- Closes the shoulder end of a robot's hollow plastic arm shell, and hangs the shell on the steel inside.
- Datum: the axis of a level steel bar, 20 mm square with 2 mm corners, which passes through the part.
- The shell is ABS, 3 mm thick. Its opening is a rounded arch: about 94 mm at its widest, its top about 52 mm above the bar's axis, narrowed to about 60 mm at 102 mm below it, and closed at about 128 mm below it. The shell widens behind the opening. The part stays in it for good.
- The torso's end face is 0.8 mm from the shell's edge and must not be touched.
- A cable passes 20.5 mm ahead of the bar's axis and 52 mm below it. Its connector, 15 x 7 mm, is already fitted.
- In the forearm, about 250 mm below the bar's axis, two upright 12 mm studs on the steel pass through 12.3 mm holes in the shell. The hand ends 355 mm ahead of the bar.
- Load: the shell, under 1 kg, and a guest's tug.
- 300 a year.

The edge of this piece has to follow the inside of a shell that curves in two directions, while its load is small. Printing in ABS makes that edge without a tool, and ABS takes the same glue as the shell. At 300 a year a mould for a hidden piece isn't worth its cost.

It is a flat bulkhead, 7.2 mm thick, whose outline matches the shell's inside less a thin glue gap, down to a straight lower edge. Its inner face ends level with the shell's edge, so the 0.8 mm gap to the torso stays open. As the shell widens behind the opening, the far face is the larger one. The piece is printed lying on it and needs no supports.

The lower edge is 132 mm below the bar's axis. That is about 4 mm below the end of the opening, behind the shell's wall, so the whole opening is closed. A plug that ended 102 mm below the axis, where the opening is still about 60 mm wide, would leave the lowest 26 mm open.

The square hole is 20.4 mm. With 0.2 mm on each side it slides over the bar, yet sets the shell's height. Alone it would let the shell turn by almost 1.5° each way, which is 9 mm at the hand; the two studs in the forearm hold that to about 0.5 mm.

The round hole is 18 mm. The connector's diagonal is 16.6 mm, so the finished cable can be threaded through.

CAD program (build123d, mm):

```python
"""Left arm plug, in the robot's coordinates: x to its left, out along the steel bar, y to the rear, z up from the floor.

The bar's axis lies at y = 0.5, z = 1092; the shell's edge is at x = 140.8.
"""

import functools
import math
from bisect import bisect
from itertools import accumulate
from build123d import *

FAR = 600
WALL = 3
GLUE = 0.15
SEAM_GAP = 0.4
SEAM_X, SHOULDER_GAP, ARM_X, ARM_TOP, FOREARM_Z, ELBOW_R, HAND_Y = 140, 0.8, 172, 1150, 821, 58, -355
ARM_FULL, SHOULDER_DOME, HAND_DOME = 2.1, 58, 42
UPPER_L, ELBOW_L = ARM_TOP - FOREARM_Z - ELBOW_R, ELBOW_R * math.pi / 2
ARM_L = UPPER_L + ELBOW_L - ELBOW_R - HAND_Y
DOME = [(f, 1 - math.sqrt(1 - f * f)) for f in (0.12, 0.3, 0.5, 0.7, 0.85, 0.95, 1)]
ARM_ROWS = [  # way along the arm, depth outward, depth inward, half thickness
    *((SHOULDER_DOME * s, 40 * f, 100 * f, 52 * f) for f, s in DOME), (110, 41, 70, 51), (160, 40, 44, 47), (205, 39, 31, 43), (UPPER_L, 37, 31, 39),
    (UPPER_L + ELBOW_L / 2, 37, 31, 41), (UPPER_L + ELBOW_L, 35, 31, 35), (ARM_L - 235, 32, 30, 28), (ARM_L - 150, 29, 28, 23), (ARM_L - 85, 33, 31, 22),
    *((ARM_L - HAND_DOME * s, 34 * f, 31 * f, 21 * f) for f, s in DOME[::-1])]
TUBE = 25
TUBE_T = 2
SHOULDER_Z = 1092
STUB = 20
STUB_R = 2
STUB_Y = (TUBE - 2 * TUBE_T - STUB) / 2
PLUG_T = 6
PLUG_LAND = 2
PLUG_Z = 960  # behind the shell's wall: the opening ends at about z = 964
PLUG_W = 160
PLUG_WAY = (-20, 1040)
PLUG_WAY_D = 18


def even(rows, count, span):
    """Rows at even steps, on curves that pass through the given ones and never overshoot them."""
    steps = [span(a, b) for a, b in zip(rows, rows[1:])]
    rates = [[(v - u) / h for u, v in zip(a, b)] for a, b, h in zip(rows, rows[1:], steps)]
    slopes = [rates[0], *([2 * p * q / (p + q) if p * q > 0 else 0 for p, q in zip(a, b)] for a, b in zip(rates, rates[1:])), rates[-1]]
    run, out = [0, *accumulate(steps)], []
    for i in range(count):
        s = i * run[-1] / (count - 1)
        k = min(bisect(run, s), len(steps)) - 1
        t, h = (s - run[k]) / steps[k], steps[k]
        out.append([(1 + 2 * t) * (1 - t) ** 2 * a + t * (1 - t) ** 2 * h * p + t * t * (3 - 2 * t) * b + t * t * (t - 1) * h * q
                    for a, b, p, q in zip(rows[k], rows[k + 1], slopes[k], slopes[k + 1])])
    return out


def turns(count):
    return [2 * math.pi * (j + 0.5) / count for j in range(count)]


def oval(turn, wide, deep, full):
    """A point of a superellipse."""
    c, s = math.cos(turn), math.sin(turn)
    k = (abs(c) ** full + abs(s) ** full) ** (-1 / full)
    return wide * k * c, deep * k * s


def skin(rings, inset, ruled=False):
    """A smooth solid through rings of points, each moved inward along the surface's normal."""
    count, wires = len(rings[0]), []
    for i, ring in enumerate(rings):
        before, after = rings[max(i - 1, 0)], rings[min(i + 1, len(rings) - 1)]
        points = [p - (ring[(j + 1) % count] - ring[j - 1]).cross(after[j] - before[j]).normalized() * inset for j, p in enumerate(ring)]
        if i in (0, len(rings) - 1):
            square = (ring[count // 4] - ring[0]).cross(ring[count // 2] - ring[0]).normalized()
            level = sum(p.dot(square) for p in points) / count
            points = [p + square * (level - p.dot(square)) for p in points]
        wires.append(Wire([Edge.make_spline(points, periodic=True, parameters=list(range(count + 1)))]))
    return Solid.make_loft(wires, ruled)


def along_arm(s):
    """The left arm's middle so far from its top, and the way across it: down from the shoulder, round the elbow and forward to the mitten."""
    bend = min(max((s - UPPER_L) / ELBOW_R, 0), math.pi / 2)
    centre = Vector(ARM_X, -ELBOW_R * (1 - math.cos(bend)) - max(s - UPPER_L - ELBOW_L, 0), ARM_TOP - min(s, UPPER_L) - ELBOW_R * math.sin(bend))
    return centre, Vector(0, -math.cos(bend), math.sin(bend))


@functools.cache
def arm_body(inset):
    rings = []
    for s, outward, inward, half in even(ARM_ROWS, 56, lambda a, b: math.hypot(b[0] - a[0], 1.6 * (b[3] - a[3]))):
        centre, across = along_arm(s)
        points = [oval(t, outward if math.cos(t) > 0 else inward, half, ARM_FULL) for t in turns(20)]
        rings.append([centre + Vector(u, 0, 0) + across * v for u, v in points])
    return skin(rings, inset)


def slab(x=(-FAR, FAR), y=(-FAR, FAR), z=(-FAR, 3 * FAR)):
    return Solid.make_box(x[1] - x[0], y[1] - y[0], z[1] - z[0], Plane((x[0], y[0], z[0])))


def pierce(plane, points, diameter, depth=FAR):
    """Holes through both ways from a plane, in the piece that is being built."""
    with BuildSketch(plane) as holes, Locations(*points):
        Circle(diameter / 2)
    extrude(holes.sketch, amount=depth, both=True, mode=Mode.SUBTRACT)


body = arm_body
x = (SEAM_X + SHOULDER_GAP, SEAM_X + PLUG_T)
play = SEAM_GAP

with BuildPart() as plug:
    add(body(WALL + GLUE) & slab(x, (-PLUG_W / 2, PLUG_W / 2), (PLUG_Z, ARM_TOP + WALL)))
    extrude(plug.faces().sort_by(SortBy.AREA)[-1], amount=PLUG_LAND)
    with BuildSketch(Plane.YZ), Locations((STUB_Y, SHOULDER_Z)):
        RectangleRounded(STUB + play, STUB + play, STUB_R)
    extrude(amount=FAR, mode=Mode.SUBTRACT)
    pierce(Plane.YZ, [PLUG_WAY], PLUG_WAY_D)

result = plug.part
```
